- Delivers one phase of a transformer's output: 120 V, 125 A, 60 Hz, continuously.
- The leg has 64.5 cm² of net steel, to run at 1.6 T at most.
- It sits on a tube 72 x 118 outside, corner radius 8. A barrier 120 x 190 inside surrounds it; keep 7 of air to it.
- Datum: the leg's axis at the coil's lower end. Turns may stand from 12 to 262 up.
- The start meets the underside of a strap, 8.3 below, 41 to 71 left and from 138 forward. The finish meets the rear of a bar, 120 forward and 35.5 to 60.5 below.
- Both leads pass between two blocks 34 apart at the front, and over an earthed flange 26 below that reaches 102 forward.
- Cooled by rising air at 40 °C; mean winding temperature 190 °C at most.
- An output fault thrusts it endways with an estimated 2.4 kN.
- 9,000 a year.

Turns come first: 120/(4.44 × 60 × 0.00645 × 1.6) = 43.6, so 44.

- **Conductor:** two paper-covered aluminium strips of 10.5 x 3.7, laid face to face, 125/78 = 1.6 A/mm². There is room for aluminium, which is lighter than copper of equal resistance. Two thin strips bend round the tube's corners more easily than one of 7.4.
- **Two layers of 22 turns:** with its cover a turn is 10.7 high, so 22 and the crossover fit in 250. An even number of layers brings the finish back to the bottom, beside the start.
- **Ducts:** 10 of air parts the layers at front and rear. Along the sides they lie close, which keeps the coil 104 wide.
- **Leads:** the strips themselves, folded out 10 either side of the middle, so there is no joint inside the coil. They run 12 below the coil, clear of the flange. The start turns left on edge to its strap, and this length sheds heat before the terminal. The finish drops behind the bar.
- **Process:** wound, then varnished and baked, which bonds the turns against the thrust.

CAD program (build123d, mm):

```python
"""Secondary winding. Start and finish are folded out at the bottom, their two strips face to face. Both leave at the front, so that the turns are whole."""

import math
from build123d import *

leg_w = 66
stack = 102
secondary_strip = (10.5, 3.7)
secondary_strands = 2
primary_strip = (4.9, 3.7)
winding_h = 250
margin = 12
wedge_gap = 6
tube_play, tube_t, tube_r = 1, 2, 6
half_build, duct, duct_tip, side_duct, barrier_t = 8, 10, 0.5, 8, 1


def grown(outline, by, ends=0):
    """A coil outline (half width, half depth, corner radius) after a further build, drawn out at front and rear by a duct."""
    return outline[0] + by, outline[1] + by + ends, outline[2] + by


tube_in = (leg_w / 2 + tube_play, stack / 2 + wedge_gap, tube_r)
secondary_in = grown(tube_in, tube_t)
secondary_out = grown(secondary_in, 2 * half_build, duct)
barrier_in = grown(secondary_out, side_duct, duct - side_duct)
primary_in = grown(barrier_in, barrier_t)
secondary_mid, primary_mid = (grown(inner, half_build, duct) for inner in (secondary_in, primary_in))
lead_r = 3.6
lead_edge_r = 20
sleeve_t = 0.5
bead_room = 5
(h_lead_w, h_lead_t), x_lead_w, x_lead_t = primary_strip, secondary_strip[0], secondary_strands * secondary_strip[1]
lead_x = 10
lead_drop = 12
lead_turn_y = -122
lead_run_y = lead_turn_y - lead_edge_r - x_lead_w / 2
x_start_y, x_finish_y = (-inner[1] - sleeve_t - x_lead_t / 2 for inner in (secondary_in, secondary_mid))
strap_w = 30
strap_step = 56
link_w, link_t = 25, 3
board_drop = 48
board_y = -153
spacer_l = 30
neutral_y = board_y + spacer_l + link_t
neutral_drop = board_drop + link_w / 2 + bead_room


def bent(plane, points, t, r):
    """The section of a strip of thickness t whose middle line runs through the points, bent to the inside radius r (one for all bends, or a list)."""
    radii = r if isinstance(r, list) else [r] * (len(points) - 2)
    spots = [Vector(*p) for p in points]
    ways = [(b - a).normalized() for a, b in zip(spots, spots[1:])]
    normals = [Vector(-w.Y, w.X) for w in (ways[0], *ways, ways[-1])]
    mitres = [(a + b) * (t / 2 / (1 + a.dot(b))) for a, b in zip(normals, normals[1:])]
    with BuildSketch(plane) as section:
        with BuildLine():
            Polyline(*[p - m for p, m in zip(spots, mitres)], *[p + m for p, m in zip(spots, mitres)][::-1], close=True)
        make_face()
        for spot, mitre, before, after, inside in zip(spots[1:], mitres[1:], ways, ways[1:], radii):
            inward = mitre * math.copysign(1, before.cross(after).Z)
            for corner, radius in ((spot + inward, inside), (spot - inward, inside + t)):
                fillet(section.vertices().sort_by_distance(corner)[0], radius)
    return section.sketch


def winding_section(inner, outer):
    """Two halves of covered strip and layer paper, parted by air ducts at front and rear; along the sides they lie close."""
    under, over = grown(inner, half_build), grown(inner, half_build, duct)
    with BuildSketch() as ducts:
        RectangleRounded(2 * over[0], 2 * over[1], over[2])
        RectangleRounded(2 * under[0], 2 * under[1], under[2], mode=Mode.SUBTRACT)
        Rectangle(2 * (over[0] - duct_tip), 2 * outer[1], mode=Mode.INTERSECT)
    with BuildSketch() as section:
        RectangleRounded(2 * outer[0], 2 * outer[1], outer[2])
        RectangleRounded(2 * inner[0], 2 * inner[1], inner[2], mode=Mode.SUBTRACT)
        add(ducts.sketch, mode=Mode.SUBTRACT)
    return section.sketch


def flat_lead(x, line, w, t, skin):
    """A lead of that section, bent on its flat along a line of (y, z); with a skin, the outside of its sleeving."""
    with BuildPart() as lead:
        extrude(bent(Plane.YZ.offset(x), line, t + 2 * skin, lead_r - skin), w / 2 + skin, both=True)
    return lead.part


def x_lead(end_x, skin=0):
    """The secondary's start: down, forward, and on edge to the left. It is long, so that it sheds the winding's heat before the lug."""
    run = [(lead_x, lead_turn_y + x_lead_w), (lead_x, lead_run_y), (end_x, lead_run_y)]
    with BuildPart() as lead:
        add(flat_lead(lead_x, [(x_start_y, margin), (x_start_y, -lead_drop), (run[0][1], -lead_drop)], x_lead_w, x_lead_t, skin))
        extrude(bent(Plane.XY.offset(-lead_drop), run, x_lead_w + 2 * skin, lead_edge_r - skin), x_lead_t / 2 + skin, both=True)
    return lead.part


def neutral_lead(drop, skin=0):
    """The secondary's finish: down, forward past the clamp, and down behind the neutral bar."""
    y = neutral_y + x_lead_t / 2
    return flat_lead(-lead_x, [(x_finish_y, margin), (x_finish_y, -lead_drop), (y, -lead_drop), (y, -drop)], x_lead_w, x_lead_t, skin)


with BuildPart() as winding:
    extrude(Plane.XY.offset(margin) * winding_section(secondary_in, secondary_out), winding_h)
    add(x_lead(bead_room - strap_step - strap_w / 2))
    add(neutral_lead(neutral_drop))

result = winding.part
```
